Two 16.5 kg battery packs slide side by side into a tray under a boat's deck, and something must keep them from sliding out again. Heights are from the tray's underside. The packs are 215 mm wide each, centred 108.5 mm either side of the middle, and stand from 3 to 175 mm. Their plugs, 44 mm across, leave through the open end at a height of 128 mm and must stay connected while the closure goes on and off. The tray has an outward flange each side, from 221 to 251 mm off the middle and up to 94 mm high, with M6 threads at ±240 mm, heights 32 and 80. Straps hold the packs down. A 2 g knock pushes each pack outward with 330 N. Spray reaches it; 25 a year.

The packs only have to be stopped low down, so a flat plate across the opening is enough and needs no folding. It is 94 mm high. That matches the flanges and ends 12 mm below the plugs, so the cables stay in while the plate is removed.

It is laser-cut from 3 mm 5052-H32, 502 mm wide to the flanges' outer edges, and powder-coated against salt. When the plate bows, a stiff pack bears near its outer edge, about 30 mm from the screws. The knock then gives 330 N × 30 mm = 9.9 N m on a section modulus of 141 mm³, or 70 MPa, well below what this sheet yields at.

Four M6 screws hold it. Their holes are 7.5 mm, which takes up the scatter of the folded flanges. The corners are rounded to 10 mm, because hands reach past them with heavy packs.

CAD program (build123d, mm):

```python
"""Battery door, drawn in its place on the boat: X forward, Y to port from the middle, Z up. The tray's underside lies at Z = 590."""

from build123d import *

SHEET = 3
BATTERY_TRAY_Z = 590
BATTERY_TRAY_X, BATTERY_TRAY_Y, BATTERY_LIP = (418, 753), 221, 30
BATTERY_SCREW_Y = BATTERY_TRAY_Y + 19
DOOR_Z = (BATTERY_TRAY_Z, 684)
DOOR_SCREW_Z = (622, 670)
CLEAR = {3: 3.4, 4: 4.5, 5: 5.5, 6: 6.6, 8: 9, 10: 11, 12: 12.5}
FORE = (1, 0, 0)
AFT = (-1, 0, 0)
PORT = (0, 1, 0)
UP = (0, 0, 1)
SIDES = (-1, 1)  # starboard, port
UNDER = (Align.CENTER, Align.CENTER, Align.MAX)


def seat(point, up=UP, across=None):
    """A place on a face, its Z pointing out of the work."""
    return Location(Plane(point, x_dir=across or (PORT if abs(Vector(up).X) > 0.5 else FORE), z_dir=up))


def lifted(places, by):
    return [p * Pos(0, 0, by) for p in places]


def holes(places, d, depth):
    with Locations(*places):
        Cylinder(d / 2, depth, align=UNDER, mode=Mode.SUBTRACT)


DOOR_SEATS = [seat((BATTERY_TRAY_X[0] - SHEET, s * BATTERY_SCREW_Y, z), AFT) for s in SIDES for z in DOOR_SCREW_Z]

with BuildPart() as part:
    with BuildSketch(Plane.YZ.offset(BATTERY_TRAY_X[0] - 2 * SHEET)):
        with Locations((0, sum(DOOR_Z) / 2)):
            RectangleRounded(2 * (BATTERY_TRAY_Y + BATTERY_LIP), DOOR_Z[1] - DOOR_Z[0], 10)
    extrude(amount=SHEET)
    holes(lifted(DOOR_SEATS, SHEET), CLEAR[6] + 0.9, SHEET)

result = part.part
```
